The wearer of an arm prosthesis frees its elbow by squeezing a paddle between upper arm and body. Coordinates are from the pivot: along the paddle, then up.

- Pivot: a 4 mm brass post between two channel sides, 13 mm apart inside and 15 mm outside. The sides end in round ears of 4.2 mm radius about the pivot.
- The paddle stands open at 26° and is pressed down by 17°.
- A strut, 4 mm thick and with an end of 2.5 mm radius about its pin, hangs from a 2 × 14 mm pin at (34, 5.6). The pin is fixed in the paddle.
- A return spring sits round the post, up to 7 mm wide, and pushes up inside the paddle at 12 mm.
- Press: up to 35 N, through clothing or on skin.
- Room: 62 mm long, 12 mm high above the pivot.
- 300 a year.

It touches the body, so it should be light, warm and round. PA6 does this, and moulding gives a smooth hollow shell that parts at its rim. The outside is 15 mm wide, like the channel, and 57 mm long. Its upper edges are rounded by up to 3.8 mm.

The shell's wall is 1.5 mm, which leaves room under the roof for the spring. The last 10 mm of the nose, behind the pivot, are solid and up to 3.5 mm thick, and may sink a little. The strut's end reaches 5.6 + 2.5 = 8.1 mm, so the roof stays at 8.5 mm as far as 36 mm along. That clears the strut by 0.4 mm and still leaves a wall of 1.4 mm. A roof that fell from 32 mm along to 6.3 mm at 38 mm would leave 0.1 mm at best, and the strut could rub. Two cheeks carry the pivot. They stand at least 7.8 mm apart, so the coil fits between them, and end at least 0.2 mm inside the channel's sides. The skirt is notched to 4.7 mm radius where the ears stand. The cheeks are 8.4 mm high, and without draft they would drag on the mould's core. Each face therefore has 1°, which takes 0.15 mm off it at the lower end, and the notches lean with the outer faces. The cheeks' round ends run straight up from their widest point: if they followed the circle further, they would be 0.12 mm wider on each side at the pivot than just above it, and would drag too.

Two ribs guide the strut with 0.35 mm on each side at their lower edges, which their draft narrows to 0.26 mm at the strut's top. Pivot and pin holes are drilled in line after moulding: 4.1 mm to turn on the post, and 1.95 mm to grip the pin. The skirt's corner is rounded away at the free end.

The part in CadQuery (millimetres):

```python
"""Key paddle."""

import math
import cadquery as cq

DRAFT = 1
KEY_W = 15
KEY_TOP = 4.2
PADDLE_RIM = 1.4
PADDLE_ROUND = 3.8
PADDLE_END_R = 4
PADDLE_PIN = (34, 5.6)
PADDLE_ROWS = [(-17, 3.4, 2.6), (-15, 5.2, 3), (-11.5, 6.7, 3.8), (-7, 7.4, 4.9), (0, 7.5, 6.3), (8, 7.5, 7.7), (16, 7.5, 8.8), (24, 7.5, 9.6),
               (32, 7.5, 10), (37, 7.3, 9.8), (39, 6.6, 9.1), (40, 5.4, 7.8)]  # x, half width, height
PADDLE_ROOF = (36, 7.4, 10)  # a row for the hollow alone, which keeps its roof level over the strut's end
PADDLE_WALL, PADDLE_CHEEK, PADDLE_HUB, PADDLE_RIB, KEY_SLEEVE_D = 1.5, (4, 6.2), 3.6, 1.2, 4  # the cheeks' faces are given at the pivot's height
STRUT_T = 4
STRUT_PIN_D = 2
STRUT_PIN_TIGHT = 0.05


def sin(degrees):
    return math.sin(math.radians(degrees))


def cos(degrees):
    return math.cos(math.radians(degrees))


def tan(degrees):
    return math.tan(math.radians(degrees))


def cheek_face(side, face):
    """The plane of a cheek's inner face (0) or outer face (1), which leans so that the core draws."""
    lean = side * (1 - 2 * face) * DRAFT
    return cq.Plane(origin=(0, -side * PADDLE_CHEEK[face], 0), xDir=(1, 0, 0), normal=(0, -cos(lean), sin(lean)))


def paddle_body(wall):
    """The paddle, or the hollow under it."""
    *middle, (end, *tip) = PADDLE_ROWS[3:-3] + [PADDLE_ROOF] + PADDLE_ROWS[-1:] if wall else PADDLE_ROWS
    rows = [(x, half - wall, top - wall) for x, half, top in (*middle, (end - wall, *tip))]
    sections = []
    for k, (x, half, top) in enumerate(rows):
        lean = {0: 3, len(rows) - 1: -3}.get(k, 0)
        plane = cq.Plane(origin=(x, 0, PADDLE_RIM - wall), xDir=(0, 1, 0), normal=(cos(lean), 0, -sin(lean)))
        high = top - PADDLE_RIM + wall
        half_top = half - high / tan(87)
        section = (
            cq.Sketch()
            .polygon([(-half, 0), (half, 0), (half_top, high), (-half_top, high), (-half, 0)])
            .vertices(">Y")
            .fillet(min(PADDLE_ROUND, 0.8 * high) - wall)
            .reset()
            .faces()
            .val()
        )
        sections.append(section.outerWire().moved(cq.Location(plane)))
    # the hollow runs straight from row to row, so that its roof doesn't bulge into the wall
    return cq.Workplane(obj=cq.Solid.makeLoft(sections, wall > 0))


def ear_rooms():
    """The notches in the paddle's skirt for the channel's ears."""
    rooms = cq.Workplane()
    for side in (-1, 1):
        rooms = rooms.union(cq.Workplane(cheek_face(side, 1)).circle(KEY_TOP + 0.5).extrude(side * 2))
    return rooms


def paddle_corner():
    """What rounds off the skirt at the paddle's free end."""
    start = PADDLE_ROWS[-1][0] - PADDLE_END_R
    return (
        cq.Workplane("XZ", origin=(start, 0, PADDLE_RIM))
        .moveTo(0, 0)
        .threePointArc((PADDLE_END_R * sin(45), PADDLE_END_R * (1 - cos(45))), (PADDLE_END_R, PADDLE_END_R))
        .lineTo(PADDLE_END_R + 2, PADDLE_END_R)
        .lineTo(PADDLE_END_R + 2, 0)
        .close()
        .extrude(KEY_W / 2 + 1, both=True)
    )


def paddle_webs():
    """Cheeks for the pivot and ribs beside the strut."""
    webs = cq.Workplane()
    rib_h = 6
    spread = 2 * rib_h * tan(DRAFT)
    for side in (-1, 1):
        cheek = (
            cq.Workplane(cheek_face(side, 0))
            .moveTo(-PADDLE_HUB, 0)
            .threePointArc((0, -PADDLE_HUB), (PADDLE_HUB, 0))
            .lineTo(PADDLE_HUB, 1)
            .lineTo(5, PADDLE_RIM + 0.3)
            .lineTo(5.4, 6.2)
            .lineTo(-5.2, 4.2)
            .lineTo(-5, PADDLE_RIM + 0.3)
            .lineTo(-PADDLE_HUB, 1)
            .close()
            .extrude(side * (PADDLE_CHEEK[1] - PADDLE_CHEEK[0] + 0.5))  # into the skirt; the ears' rooms trim the outer face
        )
        rib = (
            cq.Workplane("XY", origin=(PADDLE_PIN[0], side * (STRUT_T / 2 + 0.35 + PADDLE_RIB / 2), PADDLE_PIN[1] - 2.6))
            .rect(6, PADDLE_RIB)
            .workplane(offset=rib_h)
            .rect(6 + spread, PADDLE_RIB + spread)
            .loft(ruled=True)
        )
        webs = webs.union(cheek).union(rib)
    return webs


def paddle_blank():
    webs = paddle_webs()
    above_rim = cq.Workplane("XY", origin=(0, 0, PADDLE_RIM)).box(100, 100, 20, centered=(True, True, False))
    return (
        paddle_body(0)
        .cut(paddle_body(PADDLE_WALL))
        .union(webs.intersect(paddle_body(0.5)))
        .union(webs.cut(above_rim))
        .cut(ear_rooms())
        .cut(paddle_corner())
    )


PADDLE_HOLES = [((0, 0), KEY_SLEEVE_D + 0.1), (PADDLE_PIN, STRUT_PIN_D - STRUT_PIN_TIGHT)]

paddle = paddle_blank()
for (x, z), diameter in PADDLE_HOLES:
    paddle = paddle.cut(cq.Workplane("XZ", origin=(x, 0, z)).circle(diameter / 2).extrude(KEY_W, both=True))

result = paddle
```
